Please design the pinion on the motor that turns a robot's cleaning roller. The motor runs at 10,400 rpm and gives 8 mN m, or 35 when the roller jams.

Datum: the motor's mounting face, z along the shaft. The shaft is knurled, 2.3 across, and ends at z 9.1. Screw heads beside it reach z 4.1. The pinion drives a PA6 wheel of module 0.7 with 52 teeth, shifted −0.3, at 23.1 mm centres, between z 6.7 and 10.1. The gearbox lid is at z 10.5. It must go on by hand press without a gauge and stay on for the robot's life. 100,000 a year.

Centres of 23.1 mm at module 0.7 make 66 teeth in all, so the pinion has 14. That few would be undercut, and a shift of +0.3 prevents it while matching the wheel's −0.3.

I mould it in acetal, which runs quietly against nylon. A jam puts 0.035/0.0049 = 7 N on a tooth 3.4 mm wide, about 10 MPa at the root.

The teeth run from z 4.8 to 10.1, longer than the mesh, to gain grip on the shaft. The bore is 2.22 mm, 0.08 under the shaft, and holds over 4.0 mm, from the end of the mouth's 0.3 mm chamfer at z 5.1 to the shaft's end, with the help of the knurl. It is blind: its floor stops on the shaft's end at 9.1, so the press sets the height by itself and 0.4 mm remains to the lid. A chamfer at the mouth starts it straight.

CAD program (CadQuery, mm):

```python
"""Roller pinion."""

import math
import cadquery as cq

LEAD_IN = 0.3
ROLLER_SHAFT_END = 9.1
PLANE_B = (6.7, 10.1)
ROLLER_STAGES = [(0.7, 14, 52), (0.7, 12, 28)]
SHIFT, BACKLASH, PINION_PRESS = 0.3, 0.1, 0.08
PINION_START = 4.8


def gear(module, teeth, shift, start, end):
    """Involute teeth of 20 degrees, the first on +x."""
    pitch_r, angle = module * teeth / 2, math.radians(20)
    base, tip, root = pitch_r * math.cos(angle), pitch_r + module * (1 + shift), pitch_r - module * (1.25 - shift)
    thick = module * (math.pi / 2 + 2 * shift * math.tan(angle) - BACKLASH)

    def half(r):
        roll = math.acos(min(base / r, 1))
        return thick / 2 / pitch_r + math.tan(angle) - angle - math.tan(roll) + roll

    def at(r, a):
        return (r * math.cos(a), r * math.sin(a))

    low, step = max(base, root), 2 * math.pi / teeth
    middle = (low + tip) / 2
    profile = cq.Workplane("XY", origin=(0, 0, start)).moveTo(*at(low, -half(low)))
    for k in range(teeth):
        mid = k * step
        if k:
            profile = profile.lineTo(*at(low, mid - half(low)))
        profile = (
            profile.threePointArc(at(middle, mid - half(middle)), at(tip, mid - half(tip)))
            .lineTo(*at(tip, mid + half(tip)))
            .threePointArc(at(middle, mid + half(middle)), at(low, mid + half(low)))
        )
        if root < low:
            profile = profile.lineTo(*at(root, mid + half(low))).lineTo(*at(root, mid + step - half(low)))
    return profile.close().extrude(end - start)


module, teeth, _ = ROLLER_STAGES[0]
bore_r = (2.3 - PINION_PRESS) / 2

# blind bore for the roller shaft, with the chamfer at its mouth
bore = (
    cq.Workplane("XZ")
    .polyline([
        (0, PINION_START),
        (bore_r + LEAD_IN, PINION_START),
        (bore_r, PINION_START + LEAD_IN),
        (bore_r, ROLLER_SHAFT_END),
        (0, ROLLER_SHAFT_END),
    ])
    .close()
    .revolve(360, (0, 0, 0), (0, 1, 0))
)

result = gear(module, teeth, SHIFT, PINION_START, PLANE_B[1]).cut(bore)
```
